This tray, with a lid on its rim at z 17.4, makes a drone's slide-out battery. Datum: floor under the drone's middle, x right, y forward, z up, in mm.

- Bay: floor at z 7.0, rails at x ±14.2, end stop at y 7.25, open at the tail. A rib fills x above 12.45 from y 5.5 to 7.0 and must stop a pack put in upside down.
- Bay floor: a window, x ±3.5, y -52.2 to -48.4, with a sill behind it to y -56.3, underside at z 5.8. The pack locks here; one finger frees it with 6 N at most.
- Cell: 25 x 43 x 8.5, centred at y -18.4.
- Charge board: 25.6 x 18.2, centred at y -50.7, underside at z 11.2. Its USB socket, 7.5 wide, faces the tail at y -60.5.
- Two plates, 6.8 x 8.8 x 0.4, upright at x ±4.5, front face at y 6.1. Contacts 3.4 wide reach them from ahead, with 0.9 of side play.

The cell must stay sealed in. Setting the drone on a table mustn't free the pack. 100,000 a year.

One ABS moulding holds everything, with 1 mm walls and a 1.3 mm floor. The front right corner has a 6 mm radius and passes the bay's rib. Turned over, a nearly square corner meets it.

The latch is a tongue of the floor, 14 mm wide and 18.8 long, with a barb 0.9 mm high that drops in ahead of the sill. Lifting it 0.8 mm clear takes about 4.6 N on the finger pad and strains the ABS by 0.9%. Two studs meet the charge board before the tongue is overbent. Ribs on both sides of the pad stand 0.7 mm lower than it, so a table touches them first.

Contact windows are 5.6 mm wide, enough for the leaves and their play, yet they still trap the plates. They and the USB notch run up to the rim, so the mould needs no slides. The rim carries a small ridge for ultrasonic welding, which closes the cell in for good.

The part in CadQuery (millimetres):

```python
"""Battery case."""

import math
import cadquery as cq

WALL = 1.1
DRAFT, SKIN_DRAFT, RIB_DRAFT = 1, 2, 0.6
SIDES = (1, -1)
PCB = 0.8
CASE_W, CASE_FRONT, CASE_BACK, CASE_ZS, CASE_WALL, CASE_SOLE = 28.2, 7.2, -61, (7.1, 17.4, 18.4), 1, 1.3
CELL, CELL_Y = (25, 43, 8.5), -18.4  # pouch 852540 with its protection board
KEY_R = 6
LATCH_W, LATCH_ROOT, LATCH_TIP, BARB_Y, BARB, PAD_Y = 14, -40, -58.8, -52, (6, 2.6, 0.9), -57.7
LATCH_TRAVEL = 2.3
PAD_HIGH = 2.5
GUARD, GUARD_HIGH = (8.4, 9.8, -60.1, -56.6), 3.2  # ribs beside the pad keep the floor off it
CHARGE_Y = -50.7
CHARGE_Z = 11.2
CHARGE_LEDGE = (10.8, 5.5)
USB_NOTCH = 8.4
BEAD = (0.5, 0.35, 0.06)  # width, height and tip of the energy director of an ultrasonic weld
POLE_X, PLATE, PLATE_WINDOW = 4.5, (6.8, 8.8, 0.4), 5.6  # the window takes a contact with its play and the pack's


def tan(degrees):
    return math.tan(math.radians(degrees))


def flipped(corners, side):
    return [(side * x, y, r) for x, y, r in corners]


def box(x0, x1, y0, y1, r=0):
    return [(x0, y0, r), (x1, y0, r), (x1, y1, r), (x0, y1, r)]


def centred(w, h, r=0, at=(0, 0)):
    return box(at[0] - w / 2, at[0] + w / 2, at[1] - h / 2, at[1] + h / 2, r)


def inset(corners, by):
    """The rectangular outline moved inward."""
    mid_x = sum(c[0] for c in corners) / 4
    mid_y = sum(c[1] for c in corners) / 4
    return [
        (x - math.copysign(1, x - mid_x) * by, y - math.copysign(1, y - mid_y) * by, r and max(r - by, 0.15))
        for x, y, r in corners
    ]


def outline(corners, z):
    """A wire of straight sides and rounded right-angled corners."""
    points = [cq.Vector(x, y, 0) for x, y, _ in corners]
    runs = []
    for i, (_, _, r) in enumerate(corners):
        point = points[i]
        back = (points[i - 1] - point).normalized() * r
        on = (points[(i + 1) % 4] - point).normalized() * r
        runs.append((r, point + back, point + (back + on) * (1 - math.sqrt(0.5)), point + on))
    first = runs[-1][3]
    wire = cq.Workplane("XY", origin=(0, 0, z)).moveTo(first.x, first.y)
    for r, start, middle, end in runs:
        wire = wire.lineTo(start.x, start.y)
        if r:
            wire = wire.threePointArc((middle.x, middle.y), (end.x, end.y))
    return wire.close().val()


def prism(corners, z0, z1, draft=DRAFT):
    """A drafted pad or pocket: the outline lies at z0 and narrows toward z1."""
    narrowed = inset(corners, abs(z1 - z0) * tan(draft))
    return cq.Workplane(obj=cq.Solid.makeLoft([outline(corners, z0), outline(narrowed, z1)], True))


def melt_layer(wall):
    """How thick an energy director spreads over a wall."""
    width, high, tip = BEAD
    return (width + tip) / 2 * high / wall


def energy_director(part, plan, wall, z, gaps=()):
    """The ridge of an ultrasonic weld, drawn as moulded. The rim stands back from the seam z by the layer that the ridge melts into."""
    width, high, tip = BEAD
    foot = z - melt_layer(wall)
    slope = math.degrees(math.atan2((width - tip) / 2, high))
    melt = prism(inset(plan, -0.05), foot, z, 0).cut(prism(inset(plan, wall + 0.01), foot, z, 0))
    ridge = prism(inset(plan, (wall - width) / 2), foot, foot + high, slope).cut(
        prism(inset(plan, (wall + width) / 2), foot, foot + high, -slope)
    )
    for gap in gaps:
        ridge = ridge.cut(prism(gap, foot, foot + high, 0))
    return part.cut(melt).union(ridge)


CASE = [(-CASE_W / 2, CASE_BACK, 2), (CASE_W / 2, CASE_BACK, 2), (CASE_W / 2, CASE_FRONT, KEY_R), (-CASE_W / 2, CASE_FRONT, 2)]
CASE_FLOOR = CASE_ZS[0] + CASE_SOLE
PLATE_Y = CASE_FRONT - CASE_WALL - 0.1
POLE_WINDOWS = [centred(PLATE_WINDOW, 3, at=(side * POLE_X, CASE_FRONT)) for side in SIDES]
USB_WINDOW = centred(USB_NOTCH, 3, at=(0, CASE_BACK))
USB_Z = CHARGE_Z + PCB
LATCH_STOPS = [(side * (LATCH_W / 2 - 1), LATCH_TIP + 1) for side in SIDES]
CHARGE_LEDGE_YS = [CHARGE_Y + way * CHARGE_LEDGE[1] for way in SIDES]

bottom, top, _ = CASE_ZS
back = CELL_Y - CELL[1] / 2 - 0.4

room = prism(inset(CASE, CASE_WALL), top, CASE_FLOOR, RIB_DRAFT)
ribs = [box(PLATE[0] / 2 - POLE_X, POLE_X - PLATE[0] / 2, PLATE_Y - 1, CASE_FRONT)]
for side in SIDES:
    ribs += [
        flipped(box(POLE_X - 0.55, POLE_X + 0.55, CELL_Y + CELL[1] / 2 + 0.2, PLATE_Y - PLATE[2]), side),  # backs a plate
        flipped(box(POLE_X + PLATE[0] / 2, POLE_X + PLATE[0] / 2 + 1.1, PLATE_Y - 1.5, CASE_FRONT), side),
        flipped(box(LATCH_W / 2 + 2, CASE_W, back - 1.15, back), side),  # between cell and charge board
    ]
for rib in ribs:
    room = room.cut(prism(rib, bottom, top - 3, RIB_DRAFT))
for side in SIDES:
    for y in CHARGE_LEDGE_YS:
        ledge = flipped(box(CHARGE_LEDGE[0], CASE_W, y - WALL / 2, y + WALL / 2), side)
        room = room.cut(prism(ledge, bottom, CHARGE_Z, 0))  # carries that board

part = prism(CASE, top, bottom).edges("<Z").fillet(0.8).cut(room)
for window in POLE_WINDOWS:
    part = part.cut(prism(window, top, CASE_FLOOR, RIB_DRAFT))
part = part.cut(prism(USB_WINDOW, top, USB_Z - 0.3, RIB_DRAFT))

# the latch is a tongue of the floor
slit = (
    cq.Workplane("XY", origin=(0, 0, bottom))
    .polyline([
        (-LATCH_W / 2 - 1, LATCH_ROOT),
        (-LATCH_W / 2 - 1, LATCH_TIP - 1),
        (LATCH_W / 2 + 1, LATCH_TIP - 1),
        (LATCH_W / 2 + 1, LATCH_ROOT),
        (LATCH_W / 2, LATCH_ROOT),
        (LATCH_W / 2, LATCH_TIP),
        (-LATCH_W / 2, LATCH_TIP),
        (-LATCH_W / 2, LATCH_ROOT),
    ])
    .close()
    .extrude(CASE_SOLE)
)
barb = (
    cq.Workplane("YZ")
    .polyline([(BARB_Y, bottom), (BARB_Y, bottom - BARB[2]), (BARB_Y + 0.6, bottom - BARB[2]), (BARB_Y + BARB[1], bottom)])
    .close()
    .extrude(BARB[0] / 2, both=True)
)
finger_pad = prism(centred(LATCH_W - 0.6, 2, 0.8, (0, PAD_Y)), bottom, bottom - PAD_HIGH, 10)
# they meet the charge board before the tongue is overbent
stops = (
    cq.Workplane("XY", origin=(0, 0, CASE_FLOOR))
    .pushPoints(LATCH_STOPS)
    .circle(1.4 / 2)
    .extrude(CHARGE_Z - LATCH_TRAVEL - CASE_FLOOR)
)
part = part.cut(slit).union(barb).union(finger_pad).union(stops)
for side in SIDES:
    part = part.union(prism(flipped(box(*GUARD, 0.5), side), bottom, bottom - GUARD_HIGH, SKIN_DRAFT))

result = energy_director(part, CASE, CASE_WALL, top, [inset(window, -0.3) for window in (*POLE_WINDOWS, USB_WINDOW)])
```
